The top and bottom boards of our TV cabinet have a raw MDF front edge, 18 mm high. We need a piece that covers it. The boards are plain MDF on both faces, without veneer, and are 1,554 mm long at the outer face, with both ends cut at 45 degrees through their thickness. At each corner your piece meets an upright one that covers the side board's edge, in the same plane and at the same angle.

It may add up to 8 mm to the depth of the board. Hands, vacuum cleaners and players sliding in will knock it. The whole case is sanded and lacquered after glue-up, in one colour. Rooms are heated, so expect dry winters. Two go into each cabinet, 1,600 a year.

Solid oak suits an edge that gets knocked, and the lacquer gives it the colour of the MDF beside it. At 5 mm thick it can lose some wood to sanding and dents without baring the MDF. Across its 18 mm height oak moves only about 0.3 mm in a year (18 × 0.015), so the joint with the MDF stays close.

The strip is planed to 18 mm, the thickness of the board, and both front edges are eased by 1 mm, since lacquer thins and chips on a sharp corner. The rear edges stay square for a tight glue line.

It is then sawn to 1,554 mm at the outer face, with 45-degree ends. These continue the mitre of the boards behind, so the corner reads as one line and no end grain shows. The grain runs along the length, where oak hardly moves.

CAD program (CadQuery, mm):

```python
"""Long lipping."""

import cadquery as cq

LENGTH = 1600
TUBE, LEG_PLAY = 20, 3                      # the gap takes up a welded leg's lean
CASE_W = LENGTH - 2 * (TUBE + LEG_PLAY)
BOARD = 18
EASE = 1                                    # on lippings, rails, battens and doors; other edges are broken by sanding
LIP = 5                                     # solid oak on every front edge


def eased(thick, high):
    """Corners of a strip's section, with both front edges eased."""
    return [(thick, 0), (thick, high), (EASE, high), (0, high - EASE), (0, EASE), (EASE, 0)]


def strip(length, thick=LIP, high=BOARD):
    """Solid oak along x, with its front at y = 0."""
    return cq.Workplane("YZ").polyline(eased(thick, high)).close().extrude(length / 2, both=True)


length = CASE_W

mitred = (
    cq.Workplane("XZ")
    .polyline([
        (-length / 2, 0),
        (length / 2, 0),
        (length / 2 - BOARD, BOARD),
        (-length / 2 + BOARD, BOARD),
    ])
    .close()
    .extrude(-LIP)
)

lipping = strip(length).intersect(mitred)

result = lipping
```
